Design the last intermediate gear of a toy robot's shoulder drive. It idles on a fixed steel pin, Ø2, and passes motion from one gear to the next. All teeth are module 0.5, 20°. Distances along the pin start at the end face of another gear that turns on the same pin.

- Driver: 25 teeth, no profile shift, axis 12.5 mm away, from −0.2 to 3.4 mm.
- Driven gear: 46 teeth, shift −0.4, axis 14 mm away, from 3.6 to 11.1 mm.
- Ratios: 1:1 from the driver, 4.6:1 to the driven gear.
- A fixed wall stands at 11.5 mm.
- The driven gear delivers up to 0.6 N m at 8 rpm.
- Greased, indoors; 100,000 a year.

The ratios and centres fix 25 teeth on one end and 10 on the other. Ten standard teeth would be undercut, so the pinion is shifted out by 0.4, which matches the driven gear's −0.4.

The tooth force is 0.6 / 0.0115 = 52 N. The pinion is 7.5 mm wide and meshes over 7.1 mm, so with a form factor of 0.3 the root sees 52 / (7.1 × 0.5 × 0.3) = 49 MPa. Acetal yields at about 65 MPa; a face of 3.6 mm would reach 96.

The 25-tooth wheel is 3 mm wide, which keeps it clear of the driven gear's side. A Ø4 collar, 0.5 mm high, meets the wall instead of the turning teeth.

Acetal runs on steel with little wear, and both gears come out of one moulding, gated on the face of the wheel. The Ø2.06 bore opens slightly toward both ends for its core pins.

CAD program (CadQuery, mm):

```python
"""Arm pinion. z = 0 is the free face of the wheel, 0.2 mm past the brief's datum; the pinion points to +z."""

import math
import cadquery as cq

SLIGHT = 0.6  # draft of the bore, in degrees
MODULE, PRESSURE_ANGLE, SHIFT, BACKLASH = 0.5, 20, 0.4, 0.08
PINION_TEETH = 10
RELAY_TEETH = 25
WHEEL_WIDE = 3
ARM_GEAR_WIDE = 7.5
PIN_D = 2


def sin(angle):
    return math.sin(math.radians(angle))


def cos(angle):
    return math.cos(math.radians(angle))


def tan(angle):
    return math.tan(math.radians(angle))


def polar(radius, angle):
    return radius * cos(angle), radius * sin(angle)


def teeth(count, tip_less=0):
    """The outline of an involute gear with a tooth on x. 10 teeth are shifted out, 25 are not shifted, and any other count is shifted in."""
    shift, pitch = {PINION_TEETH: SHIFT, RELAY_TEETH: 0}.get(count, -SHIFT), MODULE * count / 2
    base, root, tip = pitch * cos(PRESSURE_ANGLE), pitch + MODULE * (shift - 1.25), pitch + MODULE * (shift + 1) - tip_less
    thick = MODULE * (math.pi / 2 + 2 * shift * tan(PRESSURE_ANGLE)) - BACKLASH / 2

    def involute(r):
        return math.sqrt(max((r / base) ** 2 - 1, 0)) - math.acos(min(base / r, 1))

    def point(r, tooth, side):
        return polar(r, 360 * tooth / count + side * math.degrees(thick / 2 / pitch + involute(pitch) - involute(r)))

    outline = cq.Workplane("XY").moveTo(*point(root, 0, -1))
    for k in range(count):
        up, down = ([point(r, k, side) for r in (base, (base + tip) / 2, tip)] for side in (-1, 1))
        outline = (
            outline.lineTo(*up[0])
            .threePointArc(up[1], up[2])
            .lineTo(*down[2])
            .threePointArc(down[1], down[0])
            .lineTo(*point(root, k, 1))
            .lineTo(*point(root, k + 1, -1))
        )
    return outline.close()


end, collar = WHEEL_WIDE + ARM_GEAR_WIDE, 0.5
top = end + collar
waist = (PIN_D + 0.06) / 2  # the bore is narrowest at end / 2 and widens both ways

bore = (
    cq.Workplane("XZ")
    .polyline([
        (0, 0),
        (waist + end / 2 * tan(SLIGHT), 0),
        (waist, end / 2),
        (waist + (top - end / 2) * tan(SLIGHT), top),
        (0, top),
    ])
    .close()
    .revolve(360, (0, 0), (0, 1))
)

result = (
    teeth(RELAY_TEETH).extrude(WHEEL_WIDE)
    .union(teeth(PINION_TEETH, 0.1).extrude(ARM_GEAR_WIDE).translate((0, 0, WHEEL_WIDE)))
    .union(cq.Workplane("XY", origin=(0, 0, end)).circle(4 / 2).extrude(collar))
    .cut(bore)
)
```
